Job: pass the lift of a ball nut to the arm that carries a platform. Datum: screw axis, z 0 on the upper face of the nut's flange.

The nut's 28 mm body rises 40 mm from there. Its flange takes six M5 screws from below, through 5.5 mm holes on a 38 mm circle at 45°, 90°, 135°, 225°, 270° and 315°. The arm's flat face lies at y 38, with M5 threads at x ±19, z 23; a screwdriver reaches them only from −y. Screw and rail are not perfectly in line, so the nut must settle sideways before it is tightened.

At the top of travel a 15 mm buffer at x 0, y −25 has to land on this piece at z 30, and a sensor looks for metal beside it at x 17.

Normal lift is 320 N; if the other side fails, 640 N. Room inside the tower: x ±26, y down to −45. Quantity: 120 a year.

The load sits 38 mm in front of the arm, so the piece must be stiff and square. I mill it from 6061-T6 bar as a 48 x 72 x 30 block.

The bore is 28.6 mm, 0.3 mm clear of the nut's body all round; the M5 screws in the flange's 5.5 mm holes stop it a little sooner, so the nut has 0.25 mm of float each way. It finds its place on the screw and is then clamped by six M5 screws in threads 12 deep.

The front end runs on to y −34, so that the buffer lands on solid metal, 3.5 mm clear of the nut body.

Two long M5 screws pass through the whole 72 mm into the arm, since they can only be reached from the front. Their holes are stepped, 5.5 and 6.6 mm, and drilled from both ends. At z 23 they pass 5 mm above the drilled ends of the nut's threads. In the worst case, 640 N x 38 mm tips the block about its top edge, 7 mm above the screws: about 1.7 kN on each, well under an M5 screw's preload of about 6 kN.

The model, in CadQuery:

```python
"""Nut block."""

import math
import cadquery as cq

UPRIGHT_AT = (270, 61)
UPRIGHT_D = 80
RAIL_GROOVE = 1
RAIL_Y = UPRIGHT_AT[1] - UPRIGHT_D / 2 + RAIL_GROOVE
RAIL_H = 28
SCREW_AT = (277, -56)
NUT_D, NUT_FLOAT, NUT_CIRCLE, NUT_ANGLES = 28, 0.3, 38, (45, 90, 135, 225, 270, 315)  # DIN 69051 flanged nut
NUT_HOLES = [(NUT_CIRCLE / 2 * math.cos(math.radians(a)), NUT_CIRCLE / 2 * math.sin(math.radians(a))) for a in NUT_ANGLES]
LIFT_ARM_T = 12
LIFT_ARM_Z = 375
LIFT_ARM_Y = RAIL_Y - RAIL_H - LIFT_ARM_T / 2
NUT_BLOCK_W, NUT_BLOCK_L, NUT_BLOCK_H, NUT_BLOCK_Z, NUT_BLOCK_SCREW = 48, 72, 30, 352, 19
THREAD_PITCH = {3: 0.5, 4: 0.7, 5: 0.8, 6: 1, 8: 1.25}
THROUGH = {3: 3.4, 4: 4.5, 5: 5.5, 6: 6.6, 8: 9}  # ISO 273 medium
SIDES = (-1, 1)


def holes(d, depth, plane, points):
    return plane.pushPoints(points).circle(d / 2).extrude(depth)


def tapped(d, depth, plane, points):
    """Blind threads, drilled three pitches deeper."""
    return holes(d, depth, plane, points).union(
        holes(d - THREAD_PITCH[d], depth + 3 * THREAD_PITCH[d], plane, points)
    )


LIFT_ARM_FACE = LIFT_ARM_Y - LIFT_ARM_T / 2
NUT_BLOCK_BACK = LIFT_ARM_FACE - SCREW_AT[1]


def make_nut_block():
    """Its bore is wide: the nut finds its own place on the screw, and is tightened there."""
    bottom = cq.Workplane("XY")
    back = cq.Workplane("XZ", origin=(0, NUT_BLOCK_BACK, 0))
    screws = [(s * NUT_BLOCK_SCREW, LIFT_ARM_Z - NUT_BLOCK_Z) for s in SIDES]
    return (
        cq.Workplane("XY")
        .moveTo(0, NUT_BLOCK_BACK - NUT_BLOCK_L / 2)
        .rect(NUT_BLOCK_W, NUT_BLOCK_L)
        .moveTo(0, 0)
        .circle(NUT_D / 2 + NUT_FLOAT)
        .extrude(NUT_BLOCK_H)
        # A chamfer at the mouth of the bore
        .faces("<Z").edges("%CIRCLE").chamfer(0.5)
        .cut(tapped(5, 12, bottom, NUT_HOLES))
        .cut(holes(THROUGH[5], NUT_BLOCK_L, back, screws))
        .cut(holes(THROUGH[6], NUT_BLOCK_L / 2, back, screws))  # stepped, and drilled from both ends
    )


result = make_nut_block()
```
